On the right side of the firefighting robot, one pipe carries water forward and serves as the roll bar. Sizes are y forward and z up from the ground, in one upright plane.

It joins 88.9 × 5.5 mm stainless pipes at both ends: at (−669, 1104), where the pipe below leans 4° forward, and at (775, 700), going straight down. Its centreline must lie at z = 1205 where the roof's cross member meets it (y = −566), and at z = 1045 for the deck's (y = −155 and 230). A pillar supports it from below at y = −235. A 24 mm valve boss enters at y = 20, on the inner side, 30° below level. Nothing may rise above 1,300 mm.

It passes 75 L/s at up to 1.6 MPa, and must bear the overturned robot, 20 kN. 40 a year.

I keep the neighbours' 88.9 × 5.5 mm section, so that the bore runs on without a step. Pressure needs little of that wall: 1.6 × 77.9 / (2 × 5.5) = 11 MPa. The roll-over sets it. With 20 kN halfway along the 1.01 m from pillar to front post, the moment is 5 kN m, and the section modulus of 28.3 cm³ gives 178 MPa. That is under the 205 MPa yield of 304, which also stands wet service without paint inside.

One length of pipe has five bends: 86° at the rear, then four of 45°, down to the deck, level, and down the front in two steps. All have a 100 mm radius, so one tool serves. That is tight for this diameter and needs a mandrel. Two 45° bends at the front slope the corner off; with the same radius they cost the water about as much pressure as a single square one.

The boss's hole is drilled to 24.5 mm.

The model, in OpenSCAD:

```openscad
// Right hoop.

$fn = 144;

PIPE_D = 88.9;
PIPE_WALL = 5.5;
BEND_R = 100;
RISER_FOOT = [-720, 376];
RISER_LEAN = 4;
RISER_L = 730;
HOOP_Z = 1205;
DECK_RAIL_Z = 1045;
POST_Y = 775;
POST_JOINT = 700;
HUMP_Y = -360;
NOSE_DROP = 155;
MIST_Y = 20;  // a mist valve on the inner side of each hoop, under the deck
MIST_DIP = 30;
MIST_D = 24.5;
eps = 0.1;

function along(angle) = [cos(angle), sin(angle)];
function heading(from, to) = atan2(to[1] - from[1], to[0] - from[0]);

// Straights and arcs through the corners, as [y, z, heading] stations.
function rounded_path(corners, radius, over = 0) =
    let (
        last = len(corners) - 1,
        first_h = heading(corners[0], corners[1]),
        last_h = heading(corners[last - 1], corners[last]),
        start = corners[0] - over * along(first_h),
        end = corners[last] + over * along(last_h)
    )
    [
        [start[0], start[1], first_h],
        for (k = [1 : last - 1])
            let (
                h_in = heading(corners[k - 1], corners[k]),
                turn = heading(corners[k], corners[k + 1]) - h_in,
                r = sign(turn) * radius,
                leg = radius * tan(abs(turn) / 2),
                centre = corners[k] - leg * along(h_in) + r * along(h_in + 90),
                steps = ceil($fn * abs(turn) / 360)
            )
            for (i = [0 : steps])
                let (h = h_in + turn * i / steps, p = centre - r * along(h + 90))
                [p[0], p[1], h],
        [end[0], end[1], last_h]
    ];

// A round bar along a path in the plane x = 0.
module swept_bar(path, diameter) {
    n = $fn;
    r = diameter / 2;
    last = len(path) - 1;
    points = [
        for (s = path, j = [0 : n - 1])
            let (t = 360 * j / n)
            [r * cos(t), s[0] - r * sin(t) * sin(s[2]), s[1] + r * sin(t) * cos(s[2])]
    ];
    faces = [
        [for (j = [n - 1 : -1 : 0]) j],
        for (i = [0 : last - 1], j = [0 : n - 1])
            let (next = (j + 1) % n)
            [i * n + j, i * n + next, (i + 1) * n + next, (i + 1) * n + j],
        [for (j = [0 : n - 1]) last * n + j]
    ];
    polyhedron(points = points, faces = faces, convexity = 10);
}

// A pipe along straights and bends.
module swept_pipe(corners, radius, diameter, bore) {
    difference() {
        swept_bar(rounded_path(corners, radius), diameter);
        swept_bar(rounded_path(corners, radius, eps), bore);
    }
}

PIPE_BORE = PIPE_D - 2 * PIPE_WALL;

function riser_y(z) = RISER_FOOT[0] + (z - RISER_FOOT[1]) * tan(RISER_LEAN);

HOOP = [
    [riser_y(HOOP_Z), HOOP_Z],
    [HUMP_Y, HOOP_Z],
    [HUMP_Y + HOOP_Z - DECK_RAIL_Z, DECK_RAIL_Z],
    [POST_Y - NOSE_DROP, DECK_RAIL_Z],
    [POST_Y, DECK_RAIL_Z - NOSE_DROP]
];
RISER_TOP = RISER_FOOT + RISER_L * [sin(RISER_LEAN), cos(RISER_LEAN)];

// On a hoop, whose plane is x = 0; z points out of the pipe's skin.
module mist_port(side) {
    translate([0, MIST_Y, DECK_RAIL_Z])
        rotate([0, -side * (90 + MIST_DIP), 0])
            translate([0, 0, PIPE_D / 2])
                children();
}

side = 1;

difference() {
    swept_pipe(concat([RISER_TOP], HOOP, [[POST_Y, POST_JOINT]]), BEND_R, PIPE_D, PIPE_BORE);
    mist_port(side)
        translate([0, 0, -2 * PIPE_WALL])
            cylinder(d = MIST_D, h = 2 * PIPE_WALL + eps);
}
```
